The nose of a toy quadcopter has a mesh-look front with a lamp at each end. Datum: x from the middle, y toward the tail, z from the ground, in mm.

- Plan of the nose: a shallow arc from (0, -76) to (±16.4, -72.6), then straight to (±24.9, -62.2), corners rounded by 7.
- Lower shell: sill at z 38.3 between x ±15.6, with the floor behind it at z 37.7; further out the opening runs down through the shell's underside, which lies at z 36.8 beside the sill and falls to 34.6 at the outer ends. Top shell: rim at z 43.2, put on last from above. Both walls are 0.9 thick.
- Two ribs of the lower shell stand behind at x ±6, y -73.3.
- Lamps: 3 mm LEDs with a 3.8 flange 1 thick, pushed in from behind and glued, pointing forward at x ±19.8, z 39.2; the flange's back at y -62.6.
- Cooling air enters elsewhere.
- It takes knocks in a crash.
- 200,000 a year.

As no air has to pass, the mesh can be blind. The cells are 0.55 mm deep in a face 1.9 mm thick, which keeps a closed wall behind them for knocks. The part is injection moulded in ABS; cells and lamp bezels face forward and come out of one mould half without slides. The cells, the grooves beside the bezels and the edges of the back half have 1° of draft, without which the part might stick in the mould. It leaves the outermost cells up to 0.2 mm lower than those in the middle.

The shells close from above, so they can hold the part without screws. Its back half stands behind their lips, at least 0.5 mm below the sill and, in the middle, 0.7 mm above the rim. It can't fall out forwards, and the shell's ribs back it.

At each end the face drops to about z 35 and covers the deeper opening. Beside the sill its edge runs straight down at x ±15.7 to z 36.5, and only then slants to x ±18.2, z 34.9; a slant from the sill on would leave a triangle 1.3 mm wide and 1.5 mm high open. At the outer end the face's corner at x ±24 comes down to z 34.6; at z 35.4 it would leave a nick 1.3 mm wide and 0.7 mm high above the line of the shell's underside.

At each lamp a sleeve with a 3.2 mm hole guides the LED. It tapers to 5.3 mm at its end, where the flange stops; a 4 mm cut keeps the slanted wall clear of the flange. The bezels are sunk 0.6 mm, and a groove parts them from the mesh.

The part in CadQuery (millimetres):

```python
"""Grille."""

import math

import cadquery as cq

WALL = 0.9
DRAFT = 1.0
FINE_DRAFT = 0.6  # ribs, bosses and bores
NOSE, NOSE_CORNER, CHEEKBONE, SHOULDER_TIP = -76, (16.4, -72.6), (24.9, -62.2), (27.7, -25)
NOSE_ROUND = 7
BROW = 43.2
TRAY_UNDERSIDE = [(-78, 36.8), (-71.5, 36.8), (-63, 34.7), (-51, 32.3), (-20, 32.3)]
GRILLE_SILL, GRILLE_FACE, GRILLE_DEPTH, GRILLE_END = 38.3, 0.15, 2.05, 15.7
GRILLE_OUTLINE = [(GRILLE_END, GRILLE_SILL - 0.08), (GRILLE_END, 36.5), (18.2, 34.9), (20, 34.6), (24, 34.6), (24, BROW)]  # covers the shell's opening down to its underside
CELL_PITCH, CELL_HEIGHT, CELL_RIB, CELL_DEPTH, CELL_POINT = 2.9, 0.8, 0.4, 0.55, 0.35  # the cells are blind
MESH_FIELD = [(15.1, 38.75), (17.9, 42.65)]
BEZEL = [(16.9, 38.4), (19.6, 42.4), (22.4, 42.2), (22.9, 37), (18.8, 35.8)]
BEZEL_SEAM = [(15.9, 38.6), (16.3, 38.6), (19.05, 42.65), (18.65, 42.65)]  # a groove between mesh and bezel
LAMP, LAMP_D, LAMP_FLANGE, LAMP_SLEEVE = (19.8, -62.6, 39.2), 3, 3.8, 5.8  # 3 mm LED, placed by the back of its flange


def both_sides(points):
    """A closed outline from its half on the +x side."""
    return [*points, *[(-x, y) for x, y in reversed(points) if x]]


def pair(x, y):
    return [(x, y), (-x, y)]


def inset(points, distance):
    """An open chain of points, moved to its left."""
    runs = [(cq.Vector(*b) - cq.Vector(*a)).normalized() for a, b in zip(points, points[1:])]
    normals = [cq.Vector(-run.y, run.x) for run in runs]
    sides = zip([normals[0], *normals], [*normals, normals[-1]])
    return [(cq.Vector(*p) + (m + n) * (distance / (1 + m.dot(n)))).toTuple()[:2] for p, (m, n) in zip(points, sides)]


def outline(points):
    return cq.Wire.makePolygon([cq.Vector(*p) for p in points], close=True)


def circles(spots, diameter):
    return [cq.Wire.makeCircle(diameter / 2, cq.Vector(*spot), cq.Vector(0, 0, 1)) for spot in spots]


def prism(wires, start, end, draft):
    """Extends outlines drawn in (x, z) along -y from one level to another; with draft they narrow on the way."""
    narrowing = abs(end - start) * math.tan(math.radians(draft))
    solids = []
    for wire in wires:
        tip = wire.offset2D(-narrowing, "intersection")[0]
        solids.append(cq.Solid.makeLoft([
            wire.moved(cq.Location(cq.Vector(0, 0, start))),
            tip.moved(cq.Location(cq.Vector(0, 0, end))),
        ]))
    return cq.Workplane(obj=cq.Compound.makeCompound(solids)).rotate((0, 0, 0), (1, 0, 0), 90)


def nose_block(distance, bottom, top):
    """The shoulders seen from above, drawn in by a distance, as a block between two heights."""
    chain = inset([(0, NOSE), NOSE_CORNER, CHEEKBONE, SHOULDER_TIP], distance)[1:]
    return (
        cq.Workplane("XY", origin=(0, 0, bottom))
        .moveTo(-chain[0][0], chain[0][1])
        .threePointArc((0, NOSE + distance), chain[0])
        .polyline(both_sides(chain)[1:-1], includeCurrent=True)
        .close()
        .extrude(top - bottom)
        .edges("|Z").edges("<Y")
        .fillet(NOSE_ROUND - distance)
    )


def mesh_cells():
    row_pitch, middle = CELL_HEIGHT + CELL_RIB, (MESH_FIELD[0][1] + MESH_FIELD[1][1]) / 2
    long = (CELL_PITCH - CELL_RIB + CELL_POINT) / 2
    cell = cq.Face.makeFromWires(outline(both_sides([(long - CELL_POINT, -CELL_HEIGHT / 2), (long, 0), (long - CELL_POINT, CELL_HEIGHT / 2)])))
    spots = [(i * CELL_PITCH, middle + (j + (i + 1) % 2 / 2) * row_pitch) for i in range(-6, 7) for j in range(-2, 3)]
    field = cq.Face.makeFromWires(outline(both_sides(MESH_FIELD)))
    cells = field.intersect(*[cell.moved(cq.Location(cq.Vector(*spot))) for spot in spots])
    return [face.outerWire() for face in cells.Faces() if face.Area() > 0.3]


front, back, sill = -NOSE + 2, -CHEEKBONE[1] + 0.5, TRAY_UNDERSIDE[0][1] + WALL
lamps = pair(LAMP[0], LAMP[2])

grille = nose_block(GRILLE_FACE, 30, BROW).intersect(
    prism([outline(both_sides(GRILLE_OUTLINE))], back, front, FINE_DRAFT)
)

# its back stands behind the lips of both shells
lip_outline = outline(both_sides([(GRILLE_END - 2, sill), (GRILLE_END - 2, BROW - 1), (8, BROW - 1), (8, BROW + 0.8)]))
lip = nose_block(WALL + 0.1, sill, BROW + 0.8).intersect(prism([lip_outline], -NOSE - 5, front, DRAFT))
grille = grille.union(lip).cut(nose_block(GRILLE_DEPTH, 30, 50))

sleeves = prism(circles(lamps, LAMP_SLEEVE), front, -LAMP[1] + 1, DRAFT)
grille = grille.union(sleeves.intersect(nose_block(WALL + 0.4, 30, 50)))

# starts at the tip of the nose, so that draft takes little from the cells, and ends just behind the outermost
cells = prism(mesh_cells(), -NOSE, -NOSE - 6.5, DRAFT)
grille = grille.cut(cells.cut(nose_block(GRILLE_FACE + CELL_DEPTH, 30, 50)))

bezel_outline = outline(BEZEL[::-1])
bezel_outline = bezel_outline.fillet2D(0.5, bezel_outline.Vertices())
bezel = prism([bezel_outline], front, back, FINE_DRAFT)
seam = prism([outline(BEZEL_SEAM)], -NOSE - 8, -NOSE - 3, -DRAFT)  # widens toward the front
recess = bezel.union(seam).cut(nose_block(GRILLE_FACE + 0.6, 30, 50))
grille = grille.cut(recess).cut(recess.mirror("YZ"))

grille = grille.cut(prism(circles(lamps, LAMP_D + 0.2), back, back + 8, FINE_DRAFT))
grille = grille.cut(prism(circles(lamps, LAMP_FLANGE + 0.2), back - 2, -LAMP[1] + 1, FINE_DRAFT))

result = grille
```
